Both ends of a mower's electrical box need closing. Measure from the outside of its lower front edge, back and up. The box's 1.9 mm shell forms the front, the floor, a rear lip 26 mm high with its inner face 163.2 mm back, and a roof 41 mm deep at 282 mm height. A lid closes the rest: its inner faces are 165.1 mm back and 280.1 mm up, with a 45 degree slope between. The lid carries foam tape 3 mm thick to press on the end's edge, and a rubber gutter under the hinge, 2.5 mm thick and lying from 34 to 50 mm back, must drain outside. Each end takes an M25 socket at (74, 212), its flat facing forward and 25 degrees down to point its angled plug, an M12 socket at (28, 242), its flat facing up, and outside a louvred grille for an 80 mm fan at (102, 132), with screws 71.5 mm apart. At one end the fan stands behind the grille, on the same screws. Rain must stay out. 1,000 a year.

Each end is a flat plate of 1.9 mm DC01, the same as the shell, so the two weld together without one burning away first. It is laser cut to stand inside the shell, with three corners rounded to follow the folds.

Where the lid closes on it, the edge stands back 2 mm from the lid's inner face. The 3 mm foam is then squeezed by a third, enough to seal without holding the lid open. At the top the edge stays 2 mm down from 34 mm back onward, so the 2.5 mm gutter passes over the plate, squeezed by 0.5 mm, and drains outside.

The socket holes have a flat, which keeps a socket from turning as its plug is screwed on. A 76.4 mm opening with four 4.5 mm holes takes a louvred grille at both ends, which keeps rain out, and at one end the fan behind it. One plate therefore serves both ends.

CAD program (build123d, mm):

```python
"""Box side. Its free edges stand back from the lid by the seal's gap, and let the hinge seal out under the roof."""

import math
from build123d import *

LIGHT = 1.9
CLEAR = {3: 3.4, 4: 4.5, 5: 5.5, 6: 6.6, 8: 9, 10: 11}  # clearance holes
TUBE_H = 50
RAIL_Z = 203
RAIL_TOP = RAIL_Z + TUBE_H / 2
BOX_FRONT = 298
BOX_REAR = 465
BOX_TOP = 510
BOX_SLOPE = 68
BOX_LIP = 26
BOX_H = BOX_TOP - RAIL_TOP
BOX_D = BOX_REAR - BOX_FRONT
SEAL_W = 8
SEAL_GAP = 2
HINGE_Y = 340
FAN_AT = (400, 360)
POWER_SOCKET = 25
SMALL_SOCKET = 12
SOCKET_FLAT = 1
DECK_SOCKET_AT = (372, 440)
ACTUATOR_SOCKET_AT = (326, 470)
DECK_PLUG_DIP = 25
FAN_P = 71.5  # pitch of the four screw holes
FAN_BORE = 76.4  # air duct's inner diameter
CUT = Mode.SUBTRACT


def socket_hole(size, turn=0):
    """Its flat keeps a socket from turning."""
    with BuildSketch() as hole:
        Circle(size / 2 + 0.15)
        with Locations(Vector(-SOCKET_FLAT, 0).rotate(Axis.Z, turn)):
            Rectangle(size + 0.3, 2 * size, rotation=turn, mode=Mode.INTERSECT)
    return hole.sketch


lip, roof = BOX_D - 2 * LIGHT, BOX_H - LIGHT
back, top, slope = BOX_D - LIGHT - SEAL_GAP, roof - SEAL_GAP, BOX_SLOPE - (LIGHT + SEAL_GAP) * (2 - math.sqrt(2))
gutter = HINGE_Y - SEAL_W - BOX_FRONT
with BuildPart() as side:
    with BuildSketch() as plan:
        Polygon((LIGHT, LIGHT), (lip, LIGHT), (lip, BOX_LIP), (back, BOX_LIP), (back, top - slope), (back - slope, top), (gutter, top), (gutter, roof), (LIGHT, roof), align=None)
        fillet(plan.vertices().filter_by(lambda v: min(v.X, v.Y) < 2 * LIGHT), LIGHT)
        for (y, z), size, turn in ((DECK_SOCKET_AT, POWER_SOCKET, 180 + DECK_PLUG_DIP), (ACTUATOR_SOCKET_AT, SMALL_SOCKET, 90)):
            with Locations((y - BOX_FRONT, z - RAIL_TOP)):
                add(socket_hole(size, turn), mode=CUT)
        with Locations((FAN_AT[0] - BOX_FRONT, FAN_AT[1] - RAIL_TOP)):  # the air's way in at the fan, and out at the other side
            Circle(FAN_BORE / 2, mode=CUT)
            with GridLocations(FAN_P, FAN_P, 2, 2):
                Circle(CLEAR[4] / 2, mode=CUT)
    extrude(amount=LIGHT)

result = side.part
```
